A wheel claw turns on a small upright servo, and this housing holds the outer ring of its bearing and stops the claw at 0 and 180°. The origin is the turning axis at the servo's ear face, with the tail toward +x. M2.5 ear threads lie at x 12 and 29, y ±15. A 3 mm thick holder flange covers the ears on the −y side, and the servo's middle rises 3.25 mm within y ±11.5.

The ring, 31 mm outside and 5 mm wide, sits from 6.25 to 11.25 mm up. The claw's foot turns at 12.5 mm. A 3 mm pin hangs from it to 6 mm, at 20.5 mm radius, and lies on the y axis at both ends of travel. A latch spring bolts on at the x 29 ears, 6 mm up. A 4.5 mm lead rises at x 20.5, y 19.

The wheel can put 6 N m of tilt on the ring, and the servo can drive the pin home with 2.5 N m. Twenty a year.

One milled block of 6061-T6 can hold the ring, stand on the servo and form both stops, so their positions depend on no joint.

The ring is bonded in a 31.02 mm seat under a 0.9 mm lip, which covers its edge. The block ends 12.3 mm up, 0.2 mm below the turning foot. Its underside is stepped: it rests on the holder's flange at −y and on a foot of its own at +y, and is relieved over the servo's raised middle.

Round the front the nose has a 17.3 mm radius. That leaves a 1.8 mm wall outside the ring and 1.7 mm to the passing pin. Behind it, two shoulders at x 1.5 meet the pin's flank exactly half a turn apart. They take 2.5 N m / 20.5 mm = 122 N.

The tail is cut down to 6 mm for the latch spring, and a 7 mm notch at +y lets the lead rise.

The part in CadQuery (millimetres):

```python
"""Swing housing. z from the servo's ears. It stands on the holder's flange at -y and on a foot of its own at +y, where the lead comes up; the ring centres it."""

import cadquery as cq


def pair(y, x=0):
    return [(x, -y), (x, y)]


PLATE = 2.28
CLEAR = {2: 2.2, 2.5: 2.7, 3: 3.4, 4: 4.5}
S_EAR = 14.5
S_EAR_MID, S_EAR_PITCH, S_EAR_Y = 12, 17, 15
S_EAR_X = [S_EAR_MID + k * S_EAR_PITCH for k in (-1, 0, 1)]
S_NOTCH_X = S_EAR_MID + S_EAR_PITCH / 2
HOLDER_FLANGE = 3
HOLDER_REACH = 12
HOLDER_NOTCH = 7
HOLDER_BORE = 5
ROLLER_D = 31
FOOT_Z = 27
ROLLER_SEAT = ROLLER_D + 0.02
HOUSING_NOSE, HOUSING_END, HOUSING_TOP = 17.3, 33, FOOT_Z - 0.2
HOUSING_HALF, HOUSING_STEP, HOUSING_TAIL, HOUSING_NOTCH, HOUSING_R = 21.5, 17, 20.5, 15.5, 2.2
HOUSING_LIP, HOUSING_LIP_D, HOUSING_RELIEF = 0.9, 27, 0.75  # over the ring, and over the servo's raised face
HOUSING_H, HOUSING_SEAT = HOUSING_TOP - S_EAR, HOUSING_TAIL + PLATE
HOUSING_SCREWS, LATCH_SCREWS = (pair(S_EAR_Y, x) for x in S_EAR_X[1:])
PIN = 3


def block(x0, x1, y0, y1, z0, z1):
    return cq.Workplane("XY", origin=(x0, y0, z0)).box(x1 - x0, y1 - y0, z1 - z0, centered=False)


def housing_plan():
    notch = block(
        S_NOTCH_X - HOLDER_NOTCH / 2, S_NOTCH_X + HOLDER_NOTCH / 2,
        HOUSING_NOTCH, 2 * HOUSING_HALF - HOUSING_NOTCH,
        0, HOUSING_H,
    ).edges("|Z").fillet(HOUSING_R)
    corners = cq.selectors.BoxSelector(
        (PIN / 2 - 0.01, -HOUSING_NOSE, 0), (PIN / 2 + 0.01, HOUSING_NOSE, HOUSING_H)
    )
    return (
        cq.Workplane("XY")
        .circle(HOUSING_NOSE)
        .extrude(HOUSING_H)
        .union(block(PIN / 2, HOUSING_END, -HOUSING_HALF, HOUSING_HALF, 0, HOUSING_H))
        .edges("|Z")
        .edges(corners)
        .fillet(HOUSING_R)
        .cut(notch)
    )


top = cq.Workplane("XY", origin=(0, 0, HOUSING_H))

result = (
    housing_plan()
    .cut(block(-HOUSING_END, HOUSING_END, -HOUSING_HALF, HOLDER_REACH, 0, HOLDER_FLANGE))
    .cut(block(-HOUSING_END, HOUSING_END, -HOLDER_REACH, HOLDER_REACH, 0, HOLDER_FLANGE + HOUSING_RELIEF))
    .cut(block(HOUSING_STEP, HOUSING_END, -HOUSING_HALF, HOUSING_HALF, HOUSING_TAIL - S_EAR, HOUSING_H))
    .cut(cq.Workplane("XY").circle(ROLLER_SEAT / 2).extrude(HOUSING_H - HOUSING_LIP))
    .cut(cq.Workplane("XY").circle(HOUSING_LIP_D / 2).extrude(HOUSING_H))
    .copyWorkplane(top)
    .pushPoints(HOUSING_SCREWS)
    .cboreHole(CLEAR[2.5], HOLDER_BORE, HOUSING_TOP - HOUSING_SEAT)
    .copyWorkplane(top)
    .pushPoints(LATCH_SCREWS)
    .hole(CLEAR[2.5])
)
```
